Design the long rear arm of a stake that carries a harrow section when it is lifted. Measure from the chain bolt at the arm's tip.

The 3/8 in bolt stands upright through the arm. Under it, a 25 mm spacer and a flat chain link, 25.5 mm wide, need to sit between any side walls, with the chain hanging from the link's inner end. At 965 mm the arm meets a riser, a tube 50 mm wide and 60 mm deep, which turns down by 35°. The two are welded there.

The chain pulls down with up to 0.5 kN, road jolts included. Mud thrown up by the teeth must not lodge in the arm. Four go on each harrow, 1,600 a year.

The load sits at the tip, so bending grows steadily toward the knee, and the depth should grow with it. The arm is 4 mm S235, laser cut and folded to a channel 50 mm wide. It is 26 mm deep at the tip and 59 mm at the knee, close to the riser's 60 mm. Stress is about 69 MPa halfway along and 0.5 kN × 965 mm / 6,290 mm³ = 77 MPa at the knee.

The open side faces down. Mud falls out, and the 42 mm between the walls takes the spacer and the flat link. A 10.5 mm hole for the bolt lies 15 mm from the end.

At the knee the walls are cut to half the 35° turn. The top is cut square and stops slightly short, which leaves a groove for the weld.

CAD program (FreeCAD, mm):

```python
"""Stake arm. x runs along its top from the end at the tip toward the knee, so the chain bolt stands at x = 15."""

import FreeCAD as App
import Part
from FreeCAD import Vector
from math import atan2, degrees, radians, sqrt, tan

IN = 25.4
HOLE = {3 / 8: 10.5, 1 / 2: 13.5, 3 / 4: 20.5, 7 / 8: 23.5}
BOLTS = {"Chain bolt": (3 / 8, 1.5), "Lower chain bolt": (3 / 8, 1.75), "Clamp bolt": (1 / 2, 1.75),
         "Lug bolt": (3 / 4, 2), "Head bolt": (3 / 4, 5), "Foot bolt": (7 / 8, 2.5)}  # a lower chain bolt also reaches through a middle link
WASHER_T = 3.4
TIP_SPACER_L = 8
WIRE = 7
LINK_L = 30
LIFT_LINKS, DRAG_LINKS = 19, 6  # a lift chain has two more, which lie flat on its bolts
SHACKLE_WIRE = 8
SHACKLE_BOW = 21.3
SHACKLE_L = 31
SHACKLE_PIN = 9.5
QUICK_L = 58
QUICK_W = 17.5
ROW = 315
BAR_Z = 180  # top of the cross bars
LIFT_ROW, FRONT_ROW = 1, 4
FRONT_X = -150
STRAP_W = 36
EYE_D = 14
BOOM = 100
SHEET_T, SHEET_R = 4, 4  # walls of stakes and stiffeners; arms and stiffeners are open below
FOLD = SHEET_T + SHEET_R  # their edges are as round as the brake leaves them
CLAMP_T = 8
CLAMP_BOLT = 87
CHAIN_SPACER_D = 20
CHAIN_SPACER_L = 11.1
STAKE_W, TIP_DEPTH, KNEE_DEPTH = 50, 26, 59
ARM_L, ARM_RISE, TIP_HOLE, RISER_X = 980, 2.5, 15, 39
EYE_REACH = LINK_L + (WIRE - BOLTS["Chain bolt"][0] * IN) / 2  # from a chain bolt to the wire at the link's far end
LIFT_X, LIFT_Z = FRONT_X - (FRONT_ROW - LIFT_ROW) * ROW - EYE_REACH, BAR_Z + WASHER_T + WIRE / 2
LIFT_TOP = LIFT_Z + LIFT_LINKS * LINK_L - WIRE
SHACKLE_REACH = SHACKLE_L + (SHACKLE_PIN - SHACKLE_BOW) / 2  # from the centre of the bow to the pin
SHACKLE_SEAT = App.Placement(
    Vector((CHAIN_SPACER_D - SHACKLE_BOW) / 2 - CLAMP_BOLT, 0, (SHACKLE_WIRE - CHAIN_SPACER_L) / 2),
    App.Rotation(Vector(0, 0, 1), 180))  # lies on the cap's flange
DRAG_DROP = App.Rotation(Vector(0, 1, 0), -45).multVec(
    SHACKLE_SEAT.multVec(Vector(SHACKLE_REACH, 0, 0))).z
RIM = (STRAP_W - EYE_D) / 2
DRAG_Z = BAR_Z + sqrt(QUICK_W**2 - RIM**2) / 2  # the centre of the quick link's lower bend, which holds the eye's rim
DRAG_FOOT = DRAG_Z - QUICK_W / 2 + QUICK_L  # the inside of the chain's lowest link
DRAG_TOP = DRAG_FOOT + DRAG_LINKS * LINK_L - SHACKLE_PIN / 2
BOOM_Z = DRAG_TOP - DRAG_DROP  # whole links of stock chain set the heights of boom and stakes
SADDLE_Z = BOOM_Z + BOOM / 2 + CLAMP_T
TIP_GRIP = SHEET_T + TIP_SPACER_L + WIRE / 2  # from the arm's top to the middle of the end link
TIP = (App.Placement(Vector(LIFT_X, 0, LIFT_TOP), App.Rotation(Vector(0, 1, 0), ARM_RISE))
       * App.Placement(Vector(-EYE_REACH, 0, TIP_GRIP), App.Rotation()))  # the bolt in the stake's tip
KNEE = TIP.multVec(Vector(ARM_L - TIP_HOLE, 0, 0))
RISER_ANGLE = degrees(atan2(KNEE.z - SADDLE_Z, RISER_X - KNEE.x))
MITRE = tan(radians(RISER_ANGLE - ARM_RISE) / 2)
ARM_WEB = ARM_L - FOLD * MITRE  # the web ends square and leaves a groove for the weld
ARM_SIDE = [(0, -FOLD), (0, -TIP_DEPTH), (ARM_L - KNEE_DEPTH * MITRE, -KNEE_DEPTH), (ARM_WEB, -FOLD)]


def bend(hand, radius):
    """Quarter circle at the left (-1) or right (1) fold of the web."""
    y = STAKE_W / 2 - FOLD
    mid = radius * sqrt(0.5)
    return Part.Arc(
        Vector(0, hand * (y + radius), -FOLD),
        Vector(0, hand * (y + mid), mid - FOLD),
        Vector(0, hand * y, radius - FOLD),
    ).toShape()


def line(start, end):
    """Straight edge between two (y, z) points of the web's profile."""
    return Part.LineSegment(Vector(0, *start), Vector(0, *end)).toShape()


profile = Part.Wire([
    bend(-1, FOLD),
    line((-STAKE_W / 2 + FOLD, 0), (STAKE_W / 2 - FOLD, 0)),
    bend(1, FOLD),
    line((STAKE_W / 2, -FOLD), (STAKE_W / 2 - SHEET_T, -FOLD)),
    bend(1, SHEET_R),
    line((STAKE_W / 2 - FOLD, -SHEET_T), (-STAKE_W / 2 + FOLD, -SHEET_T)),
    bend(-1, SHEET_R),
    line((-STAKE_W / 2 + SHEET_T, -FOLD), (-STAKE_W / 2, -FOLD)),
])
web = Part.Face(profile).extrude(Vector(ARM_WEB, 0, 0))
outline = Part.makePolygon([Vector(x, STAKE_W / 2, z) for x, z in ARM_SIDE + ARM_SIDE[:1]])
side = Part.Face(outline).extrude(Vector(0, -SHEET_T, 0))
tip_hole = Part.makeCylinder(HOLE[3 / 8] / 2, KNEE_DEPTH, Vector(TIP_HOLE, 0, -KNEE_DEPTH))

arm = web.fuse(side).fuse(side.translated(Vector(0, SHEET_T - STAKE_W, 0))).cut(tip_hole).removeSplitter()

result = arm
Part.show(result)
```
